- Closes an air cylinder, guides its rod and bolts the whole unit to a conveyor plate. Datum: the joint face on the barrel, and the rod axis.
- Barrel: 50 mm bore below the joint; four M8 threads on a 50 square; 5 mm air passages at x = -34, y = ±8.
- Plate: top surface 5 above the joint, opening 86 mm, four M8 screws on a 73 square.
- Two G1/8 fittings on the -x side.
- Bushing 36 x 25 long, lower end at -9, where the piston's bumper also lands. Rod 32 mm; lip seal 42 x 6 at height 17.
- Guide rod: 8 mm with M6 stud, 28.5 from the axis, on any of four sides, shoulder at 21.
- A latch foot lands on the top face at 25; the head comes down to 28.
- A 1,000 N blow on the rod puts 4,455 N on the bushing.
- 1.0 MPa; 3,000 a year.

From the plate at 5 to the top face at 25 the flange is 20 mm thick. That is too thick for sound pressure die casting, so it is gravity die cast in A356, heat treated and painted. Top, underside and port side carry stock and are milled.

The spigot and the 36 mm bushing seat are turned in one setting, so the rod runs true to the barrel. Over the bushing's 25 mm length the blow gives 4,455 / (32 × 25) = 5.6 MPa.

The G1/8 ports sit at mid-flange and meet 5 mm drillings from below. Each drilling starts in a 9 mm seat, 1.15 deep, which squeezes a 1.5 mm O-ring cord by 23%.

The barrel screws sit in 8.6 mm counterbores, so their 8 mm heads stay under the top face. The plate holes are counterbored from both sides. Four tapped seats at 90° take the guide rod.

CAD program (build123d, mm):

```python
"""Rod cover."""

from math import radians, sqrt, tan
from build123d import *

BORE = 50
RUN = 0.05  # play of running fits, taken off the shaft
LEAD, EASE = 0.5, 0.3  # lead-in chamfers on turned ends, and on drilled holes
DRAFT = 1.2  # degrees, on castings and mouldings
TUBE_HALF = 32
TUBE_CIRCLE = 85  # passes the mounting plate's opening of 86
PANEL_HALF = 29
LOBE_FOOT, LOBE_TOP = 19.5, 22.5
RIB_X = -41
RIB_FOOT, RIB_TOP, RIB_R = 18, 15, 5
VALLEY_W, VALLEY_DEEP = 3, 2.2  # between the rib and the lobes beside it
PASSAGE_X, PORT_Y, PASSAGE_D = -34, 8, 5
PASSAGES = [(PASSAGE_X, PORT_Y), (PASSAGE_X, -PORT_Y)]
PORT_D = 9.728
PORT_DRILL = 8.8
PORT_THREAD, PORT_DEPTH = 8, 11.5
SCREW_PITCH = 50
GLAND_DEEP = 1.15
GLAND_W = 2
FLANGE, FLANGE_T, FLANGE_R, STEP_H = 93, 20, 7, 5
COVER_H = STEP_H + FLANGE_T
MOUNT_PITCH, MOUNT_D, SINK_D, MOUNT_SINK, SCREW_SINK = 73, 9, 14, 5, 8.6
RELIEF_RIM, RELIEF_DEEP, RELIEF_PAD = 3, 1, 24
LABEL_X, LABEL_W, LABEL_L, LABEL_DEEP = 40, 6, 16, 0.8
SPIGOT_L, SPIGOT_NOSE_D, SPIGOT_NOSE_L, GASKET_Z = 9, 48, 1.5, -4.5
BUSH_D = 36
BUSH_L = 25
BUSH_STOP_D = 33
ROD_SEAL_D, ROD_SEAL_Z, ROD_SEAL_H, SCRAPER_D = 42, 17, 6, 36.5
PORT_Z = STEP_H + FLANGE_T / 2
PASSAGE_L = PORT_Z + 2
RING_SEAT_D = 9
GUIDE_X, GUIDE_D, GUIDE_SINK = 28.5, 8, 4
GUIDE_M, GUIDE_DRILL, GUIDE_THREAD, GUIDE_DEPTH = 6, 5, 15.5, 17  # depths
COVER_STOCK, PORT_STOCK, COVER_EDGE = 1, 1.5, 3  # stock on all faces that mount or seal; cast radius round the top
COVER_PARTING = STEP_H - COVER_STOCK
BOTTOM = (Align.CENTER, Align.CENTER, Align.MIN)
TOP = (Align.CENTER, Align.CENTER, Align.MAX)


def square(pitch):
    return [(sx * pitch / 2, sy * pitch / 2) for sx, sy in ((1, 1), (-1, 1), (-1, -1), (1, -1))]


def outline(points, plane=Plane.XY):
    """A closed sketch through corners (x, y) or (x, y, radius)."""
    corners = [p[:2] for p in points]
    if sum(a[0] * b[1] - a[1] * b[0] for a, b in zip(corners, corners[1:] + corners[:1])) < 0:
        corners.reverse()
    with BuildSketch(plane) as sketch:
        Polygon(*corners, align=None)
        for x, y, radius in (p for p in points if len(p) > 2 and p[2]):
            fillet(sketch.vertices().sort_by_distance((x, y, 0))[0], radius)
    return sketch.sketch


def half_section(points):
    """The (r, z) outline of a round piece."""
    return outline(points, Plane.XZ)


def lead_in(d):
    """The countersink at the mouth of a hole that goes down from z = 0."""
    with BuildPart() as cone:
        revolve(half_section([(0, -EASE - d / 2), (d / 2 + 2 * EASE, EASE), (0, EASE)]), Axis.Z)
    return cone.part


def drilled(d, depth, thread_d=0, thread_l=0, point=140):
    """A blind hole down from z = 0, with its drill point and its thread."""
    mouth = [(thread_d / 2, 0), (thread_d / 2, -thread_l), (d / 2, -thread_l)] if thread_d else [(d / 2, 0)]
    with BuildPart() as hole:
        revolve(half_section([(0, 0), *mouth, (d / 2, -depth), (0, -depth - d / 2 / tan(radians(point / 2)))]), Axis.Z)
        if thread_d:
            add(lead_in(thread_d))
    return hole.part


def facing(origin, normal):
    return Plane(origin, z_dir=normal).location


def barrel_outline(plane=Plane.XY):
    """The barrel's section: four corner lobes, three sunk panels and the passage rib."""
    corner = sqrt((TUBE_CIRCLE / 2) ** 2 - TUBE_HALF ** 2)
    half = [(PANEL_HALF, LOBE_FOOT, 1), (TUBE_HALF, LOBE_TOP, 1.5), (TUBE_HALF, corner, 2), (corner, TUBE_HALF, 2),
            (LOBE_TOP, TUBE_HALF, 1.5), (LOBE_FOOT, PANEL_HALF, 1), (-LOBE_FOOT, PANEL_HALF, 1), (-LOBE_TOP, TUBE_HALF, 1.5),
            (-corner, TUBE_HALF, 2), (-TUBE_HALF, corner, 2), (-TUBE_HALF, RIB_FOOT + VALLEY_W, 1.5),
            (VALLEY_DEEP - TUBE_HALF, RIB_FOOT, 0.8), (RIB_X, RIB_TOP, RIB_R)]
    return outline(half + [(x, -y, r) for x, y, r in reversed(half)], plane)


def cover_step():
    """The barrel's outline under the flange, with stock on its joint face."""
    down = Plane((0, 0, STEP_H + RELIEF_DEEP), x_dir=(1, 0, 0), z_dir=(0, 0, -1))
    with BuildPart() as step:
        extrude(barrel_outline(down), STEP_H + RELIEF_DEEP + COVER_STOCK, taper=DRAFT)
    return step.part


def cover_casting():
    """The rod cover as it leaves the die, which parts at the flange's underside; top, underside and port side carry stock."""
    under, edge, top = Plane.XY.offset(COVER_PARTING), FLANGE / 2, COVER_H + COVER_STOCK
    half = [(edge, edge, FLANGE_R), (COVER_STOCK / 2 - edge, edge, FLANGE_R), (-edge - PORT_STOCK, RELIEF_PAD, FLANGE_R)]
    with BuildPart() as casting:
        extrude(outline(half + [(x, -y, r) for x, y, r in reversed(half)], under), FLANGE_T + 2 * COVER_STOCK, taper=DRAFT)
        fillet(casting.edges().group_by(Axis.Z)[-1], COVER_EDGE)
        with BuildSketch(under) as relief:
            Rectangle(FLANGE - 2 * RELIEF_RIM, 2 * RELIEF_PAD)
            Rectangle(2 * RELIEF_PAD, FLANGE - 2 * RELIEF_RIM)
            fillet(relief.vertices(), 3)
        extrude(amount=RELIEF_DEEP + COVER_STOCK, taper=15, mode=Mode.SUBTRACT)
        add(cover_step())
        end, spigot, core = -SPIGOT_L - COVER_STOCK, BORE / 2 + COVER_STOCK, BUSH_STOP_D / 2 - COVER_STOCK
        revolve(half_section([(0, 0), (spigot + 2.2, 0), (spigot + 2.2, -COVER_STOCK), (spigot + 0.4, -COVER_STOCK, 1.5),
                              (spigot, end), (0, end)]), Axis.Z)
        revolve(half_section([(0, end), (core + 0.5, end), (core - 0.5, COVER_PARTING), (core + 0.5, top), (0, top)]),
                Axis.Z, mode=Mode.SUBTRACT)
        with BuildSketch(Plane((LABEL_X, 0, top), x_dir=(1, 0, 0), z_dir=(0, 0, -1))):
            RectangleRounded(LABEL_W, LABEL_L, 0.6)
        extrude(amount=LABEL_DEEP + COVER_STOCK, taper=10, mode=Mode.SUBTRACT)
    return casting.part


r, nose, root = (BORE - RUN) / 2, SPIGOT_NOSE_D / 2, BORE / 2 - GLAND_DEEP
low, high, bush_top, seal_top = GASKET_Z - GLAND_W / 2, GASKET_Z + GLAND_W / 2, BUSH_L - SPIGOT_L, ROD_SEAL_Z + ROD_SEAL_H
with BuildPart() as cover:
    add(cover_casting())
    with Locations((0, 0, STEP_H)):  # both mounting faces and the side on which the fittings seal are milled
        Box(FLANGE, FLANGE, FLANGE_T, align=BOTTOM, mode=Mode.INTERSECT)
    add(cover_step())
    split(bisect_by=Plane.XY)
    revolve(half_section([(0, 0), (r, 0), (r, high), (root, high), (root, low), (r, low),
                          (r, SPIGOT_NOSE_L - SPIGOT_L), (nose, -SPIGOT_L), (0, -SPIGOT_L)]), Axis.Z)
    revolve(half_section([(0, -SPIGOT_L), (BUSH_D / 2 + LEAD, -SPIGOT_L), (BUSH_D / 2, LEAD - SPIGOT_L),
                          (BUSH_D / 2, bush_top), (BUSH_STOP_D / 2, bush_top), (BUSH_STOP_D / 2, ROD_SEAL_Z),
                          (ROD_SEAL_D / 2, ROD_SEAL_Z), (ROD_SEAL_D / 2, seal_top), (SCRAPER_D / 2, seal_top),
                          (SCRAPER_D / 2, COVER_H), (0, COVER_H)]), Axis.Z, mode=Mode.SUBTRACT)
    with Locations(*[(x, y, COVER_H) for x, y in square(MOUNT_PITCH)]):
        CounterBoreHole(MOUNT_D / 2, SINK_D / 2, MOUNT_SINK)
    with Locations(*[(x, y, STEP_H) for x, y in square(MOUNT_PITCH)]):
        Cylinder(SINK_D / 2, MOUNT_SINK, align=BOTTOM, mode=Mode.SUBTRACT)
    with Locations(*[(x, y, COVER_H) for x, y in square(SCREW_PITCH)]):
        CounterBoreHole(MOUNT_D / 2, SINK_D / 2, SCREW_SINK)
    with Locations((0, 0, COVER_H)), PolarLocations(GUIDE_X, 4):
        add(drilled(GUIDE_DRILL, GUIDE_DEPTH, GUIDE_M, GUIDE_THREAD), mode=Mode.SUBTRACT)
        Cylinder(GUIDE_D / 2, GUIDE_SINK, align=TOP, mode=Mode.SUBTRACT)
        add(lead_in(GUIDE_D), mode=Mode.SUBTRACT)
    with Locations(*[facing((-FLANGE / 2, y, PORT_Z), (-1, 0, 0)) for _, y in PASSAGES]):
        add(drilled(PORT_DRILL, PORT_DEPTH, PORT_D, PORT_THREAD), mode=Mode.SUBTRACT)
    with Locations(*[facing((x, y, 0), (0, 0, -1)) for x, y in PASSAGES]):
        add(drilled(PASSAGE_D, PASSAGE_L), mode=Mode.SUBTRACT)
        Cylinder(RING_SEAT_D / 2, GLAND_DEEP, align=TOP, mode=Mode.SUBTRACT)

result = cover.part
```
